This is the front end plate of a pipetting arm. Take x across the arm from the line of the tips, z from the middle of the drives, and the plate's rear face as the mounting face. On that face it meets:
- an extruded beam's end, x 25 to 49, z -90 to 100, with M3 threads at x = 29.5 and 44.5, z = -85.5 and 95.5
- four fixed lead screws with M3 ends 7 mm long at x = -41.5, z = ±15 and ±45, pulled taut
- eight turning journals, 8 mm diameter and 5 mm long, at x = ±13, z = ±13 and ±39.

In front, a bought roller with an M4 stud 7.5 mm long sits at x = 0, z = 54.5 and carries about 60 N. A fixed beam passes 10.5 mm ahead of the mounting face. A side cover lies at x = -57, with holes at z = -65 and 80, 4 mm ahead of the mounting face; a shelf rests at z = 100, with a hole at x = -40, also 4 mm ahead of the mounting face. We make 300 a year.

One plate has to hold four taut screws, eight shaft ends and the roller in line with each other, so I mill it from 6061 with all the holes referred to one face. It is 106 x 190 mm, matching the cover, shelf and beam planes.

Thickness is 8 mm. That takes the 7 mm screw ends and the 7.5 mm roller stud in full thread, and leaves a gap of 2.5 mm to the fixed beam. The four beam screws are countersunk to keep that gap clear.

The journals run in blind pockets of 8.1 mm, 5.5 mm deep. This leaves 0.5 mm of end room and a closed 2.5 mm floor, so nothing pokes out in front. The stud's thread goes right through.

The cover and shelf are held by M3 threads in the plate's edges, on its mid-plane, with 2.5 mm of metal on each side of the thread.

The part in build123d (millimetres):

```python
"""Tip arm nose. The middle of the drives is at z = 520 and the mounting face at y = 30; the front looks to -y."""

from build123d import *

RIGHT, BACK, UP = Vector(1, 0, 0), Vector(0, 1, 0), Vector(0, 0, 1)
LEFT = -RIGHT
FRONT = -BACK
SIDES = (-1, 1)
CUT = Mode.SUBTRACT
PITCH = {2: 0.4, 2.5: 0.45, 3: 0.5, 4: 0.7, 5: 0.8, 6: 1, 8: 1, 10: 1, 12: 1}  # M8 to M12 are fine threads
CLEAR = {2: 2.4, 2.5: 2.9, 3: 3.4, 4: 4.5, 5: 5.5}
SUNK_HEAD = {2: 3.8, 2.5: 4.7, 3: 6.72, 4: 8.96}
LEDGE_Z = 568
MODULE = 1
TEETH = 18
RACK_W = 10
HUB_D = 8
PLAY = 0.1
MESH = RACK_W / 2 - MODULE + MODULE * TEETH / 2
RAIL_Z = 410
RUNNER_H = 30
SADDLE_Z = RAIL_Z + RUNNER_H
SADDLE_T = 15
SADDLE_HOLE = 32
SADDLE_MID = SADDLE_Z + SADDLE_T / 2
SADDLE_DOWEL = 40
NOSE_Y = 22
ARM_FRONT = 30
ARM_REAR = 482
ARM_BACK = 490
ARM_TOP = 620
ARM_FLANGE_W = 24
ARM_FLANGE_T = 9
ARM_SCREW_Z = (455, 600)
ARM_SCREW_Y = (26, 486)
ROLLER_D = 13
TIPS_LEFT = -57
TIPS_RIGHT = 49
TIPS_LOW = 430
BLOCK_Z = 520
LANES, PINION_Z = (-45, -15, 15, 45), (-39, -13, 13, 39)  # heights of the lead screws and of the journals, from the middle of the drives
Z_SHAFTS = [(s * MESH, z) for s in (1, -1) for z in PINION_Z]
Y_SCREW_X = -41.5
JOURNAL_L = 5
Y_SCREWS = [(Y_SCREW_X, BLOCK_Z + z) for z in LANES]
HOSE_SHELF_X = -40


def aim(point, normal, x_dir=None):
    return Plane(origin=point, x_dir=x_dir, z_dir=normal).location


def on_y(y, points, lift=0):
    return [(x, y, z + lift) for x, z in points]


def pair(centre, offset):
    return [Vector(centre) + Vector(offset) * s for s in SIDES]


def block(xs, ys, zs, mode=Mode.ADD):
    with Locations((min(xs), min(ys), min(zs))):
        Box(*[abs(b - a) for a, b in (xs, ys, zs)], align=Align.MIN, mode=mode)


def drill(d, depth, normal, points):
    with Locations(*[aim(p, normal) for p in points]):
        Cylinder(d / 2, depth, align=(Align.CENTER, Align.CENTER, Align.MAX), mode=CUT)


def tap(m, depth, normal, points):
    """A blind thread, with its core hole three pitches deeper."""
    drill(m, depth, normal, points)
    drill(m - PITCH[m], depth + 3 * PITCH[m], normal, points)


def sink(m, depth, normal, points):
    with Locations(*[aim(p, normal) for p in points]):
        CounterSinkHole(CLEAR[m] / 2, SUNK_HEAD[m] / 2, depth, 90)


def beam_screws(outer, low, side=1):
    edge = ARM_FLANGE_T / 2
    return [(side * x, z) for x in (outer - edge, outer - ARM_FLANGE_W + edge) for z in (low + edge, ARM_TOP - edge)]


def arm_plate(xs, low, rear, leads, beams):
    """A nose or back plate; the lead screws are screwed into the nose and drawn taut through the back."""
    face, outside, inward = (ARM_REAR, ARM_BACK, FRONT) if rear else (ARM_FRONT, NOSE_Y, BACK)
    t = abs(outside - face)
    block(xs, (face, outside), (low, ARM_TOP))
    sink(3, t, -inward, on_y(outside, beams))
    drill(CLEAR[3] if rear else 3, t, inward, on_y(face, leads))
    if rear:
        drill(CLEAR[5], t, inward, pair((0, face, SADDLE_MID), RIGHT * SADDLE_HOLE))
        drill(4.02, t, inward, pair((0, face, SADDLE_MID), RIGHT * SADDLE_DOWEL))
    else:
        drill(4, t, inward, [(0, face, LEDGE_Z + ROLLER_D / 2)])


def tip_arm_plate(rear):
    arm_plate((TIPS_LEFT, TIPS_RIGHT), TIPS_LOW, rear, Y_SCREWS, beam_screws(TIPS_RIGHT, TIPS_LOW))
    tap(3, 8, LEFT, [(TIPS_LEFT, ARM_SCREW_Y[rear], z) for z in ARM_SCREW_Z])
    tap(3, 7, UP, [(HOSE_SHELF_X, ARM_SCREW_Y[rear], ARM_TOP)])


with BuildPart() as p:
    tip_arm_plate(rear=False)
    drill(HUB_D + PLAY, JOURNAL_L + 0.5, BACK, on_y(ARM_FRONT, Z_SHAFTS, BLOCK_Z))

result = p.part
```
